- One of the two pivots of a powered lid on a small robot.
- It joins an aluminium arm, 8 mm thick with a 3.0 mm bore, to a printed nylon fork. The fork's cheeks are 5 mm thick with 3.3 mm holes, and there is 0.3 mm of play on each side of the arm. Measured from the outer cheek's face, the stack is 18.6 mm.
- Motion: 70°, a few dozen times a day, without grease.
- Load: 150 N across the arm with the lid's drive at its limit. If someone leans on the open lid it may see 500 N; it may then take a set, but must not part.
- It goes in from one side and must come out again with hand tools.
- Dry, indoors. 40 a year.

The bores fix the diameter: 2.96 mm turns freely in the arm's 3.0 mm. In double shear 500 N gives 36 MPa. Bending decides. With half the load acting 4.8 mm from its support, 150 N gives 140 MPa and 500 N about 470 MPa. Stainless 420 takes the first easily. The second may bend it, but lies below its breaking strength of about 650 MPa. It needs no plating, which would rub off in the bore.

The pin is turned from 5 mm bright bar, so the 1.5 mm thick head keeps the bar's own surface. At the other end a groove of 2.3 mm diameter takes an E-clip, which comes off with pliers. The groove starts 19.1 mm under the head, 0.5 mm beyond the stack, so the clip never pinches the fork. A 0.4 mm chamfer leads the tip in.

The model, in build123d:

```python
"""Hinge pin. A headed pin with a groove for an E-clip; z runs from under its head to its tip."""

from build123d import *

PLAY, FIT = 0.3, 0.5  # beside a printed face, and between two printed pieces
LEAD = 0.4  # lead-in chamfers
ARM_T = 8
PIN_D = 3
LUG_T = 5
PIN_GRIP = ARM_T + 2 * PLAY + 2 * LUG_T
PIN_HEAD_D, PIN_HEAD_T, PIN_TIP, CLIP_D, CLIP_T = 5, 1.5, 2, 2.3, 0.6  # groove for DIN 6799


def level(z):
    return Plane.XY.offset(z)


def section(points):
    """Half a turned piece's section, from (radius, z) points."""
    with BuildSketch(Plane.XZ) as half:
        Polygon(*points, align=None)
    return half.sketch


PIN_R, GROOVE_Z = PIN_D / 2 - 0.02, PIN_GRIP + FIT
PIN_L = GROOVE_Z + CLIP_T + PIN_TIP

with BuildPart() as pin:
    revolve(section([(0, -PIN_HEAD_T), (PIN_HEAD_D / 2, -PIN_HEAD_T), (PIN_HEAD_D / 2, 0), (PIN_R, 0), (PIN_R, PIN_L - LEAD), (PIN_R - LEAD, PIN_L), (0, PIN_L)]), Axis.Z)
    with BuildSketch(level(GROOVE_Z)):
        Circle(PIN_D)
        Circle(CLIP_D / 2, mode=Mode.SUBTRACT)
    extrude(amount=CLIP_T + 0.05, mode=Mode.SUBTRACT)

result = pin.part
```
